Please design the stator sheet for a ten-pole servo motor. 200 sheets make a 100 mm stack, so we need two million a year. The field alternates at up to 250 Hz.

All sizes are from the motor's axis. The stack is held in an aluminium housing bored to 120 mm, which goes on at 150 °C; at work both reach 100 °C and the grip must still hold 43.5 N m. The rotor inside is 72.5 mm over its band. Twelve coils, one to a tooth, are needle-wound from two 1.12 mm wires in parallel and lie between radii 40 and 52 mm. Each tooth's end insulator has a 2.8 mm peg at radius 56, on the tooth's centreline. As a safeguard against turning, 4 mm screws come down from the top, 10 mm left of centre, with their tips 57 mm above the axis; slots lie at 0°, 30° and so on.

At 250 Hz the sheets must be thin and low in loss: 0.5 mm M400-50A, stamped in a progressive die that punches slots and bore before it blanks the outside. The die also presses dimples that lock the sheets into a stack; without them the safety screws would hold only the few sheets they touch. There is one of 1.5 mm, 0.3 mm deep, at radius 50 mm on the centreline of every second tooth. The end insulators are hollow there, out to 51.5 mm, so a burr doesn't lift them. Should the housing lose its grip at 43.5 N m, each of the six dimples carries 145 N: 82 MPa in shear and 322 MPa on its edge, which sheet with a strength of over 400 MPa bears. In the first sheet of each stack the die pierces them through, so that it doesn't lock onto the stack before.

The outside is 120.18 mm. At 150 °C the housing opens by 0.36 mm and slips over; at 100 °C, 0.07 mm of interference is left to grip. The 73.6 mm bore leaves the rotor 0.55 mm a side before the shrink.

Teeth are 10.5 mm wide with parallel sides, so the iron works evenly along them. Each tooth's flux splits in two in the yoke, which needs 5.25 mm and has 5.7 at its thinnest behind a slot. Slot openings of 3 mm pass the winding needle if it is flat and carries the two wires one behind the other along the slot: 1.2 mm over the enamel, 0.1 mm of play and two walls of 0.3 mm make 1.9 mm. Side by side the wires take 2.4 mm, which leaves too little for the needle's walls and clearance.

Peg holes are 3 mm. A notch 4.4 mm wide, with its floor at 56.4 mm, takes the safety screws. It narrows the yoke to about 4 mm there, which I accept at one place.

The part in CadQuery (millimetres):

```python
"""Stator lamination."""

import math
import cadquery as cq

FRAME = 130
SHEET = 0.5
STATOR_D = 120
STATOR_BORE = 73.6
SHRINK_FIT = 0.18  # the housing goes on at 150 C, and still grips at its working heat
LOCK_Y = -10
LOCK_D = 4
LOCK_L = 8
LOCK_PLAY = 0.2
LOCK_UNDER = 0.6
LOCK_W, LOCK_FLOOR = LOCK_D + 2 * LOCK_PLAY, FRAME / 2 - LOCK_L - LOCK_UNDER
TEETH, TOOTH_W, TOOTH_FOOT, TOOTH_ROOT = 12, 10.5, 39.5, 52.5
SLOT_OPEN, SLOT_LIP, SLOT_R = 3, 38, 0.5
TOOTH_ANGLES = [(k + 0.5) * 360 / TEETH for k in range(TEETH)]
PEG_D = 3
PEG_R = 56
DIMPLE_D, DIMPLE_H, DIMPLE_R = 1.5, 0.3, 50  # they lock the sheets together; pierced through in a stack's first sheet


def slot_corners():
    """The corners of the slot that lies along +x, round from its opening."""
    half = math.radians(180 / TEETH)
    beside = lambda r: (r * math.cos(half) + TOOTH_W / 2 * math.sin(half), r * math.sin(half) - TOOTH_W / 2 * math.cos(half))
    side = [(STATOR_BORE / 2 - 1.5, SLOT_OPEN / 2), (SLOT_LIP, SLOT_OPEN / 2), beside(TOOTH_FOOT), beside(TOOTH_ROOT)]
    return [(x, -y) for x, y in side] + [(TOOTH_ROOT / math.cos(half), 0)] + side[::-1]


def slot_outline():
    corners = slot_corners()
    return cq.Sketch().polygon(corners + corners[:1]).vertices().fillet(SLOT_R)


lamination = (
    cq.Workplane("XY")
    .circle((STATOR_D + SHRINK_FIT) / 2)
    .circle(STATOR_BORE / 2)
    .polarArray(PEG_R, TOOTH_ANGLES[0], 360, TEETH)
    .circle(PEG_D / 2)
    .extrude(SHEET)
)

slot = cq.Workplane("XY").placeSketch(slot_outline()).extrude(SHEET)
for k in range(TEETH):
    lamination = lamination.cut(slot.rotate((0, 0, 0), (0, 0, 1), k * 360 / TEETH))

lock = (
    cq.Workplane("XY")
    .center(LOCK_Y, LOCK_FLOOR + LOCK_W / 2)
    .rect(LOCK_W, LOCK_W)
    .extrude(SHEET)
    .edges("|Z")
    .fillet(SLOT_R)
)
lamination = lamination.cut(lock)

# each dimple is sunk in the top and stands out below, where it fills the next sheet's
dimples = (
    cq.Workplane("XY")
    .polarArray(DIMPLE_R, TOOTH_ANGLES[0], 360, TEETH // 2)
    .circle(DIMPLE_D / 2)
    .extrude(-DIMPLE_H)
)
lamination = lamination.cut(dimples.translate((0, 0, SHEET))).union(dimples)

result = lamination
```
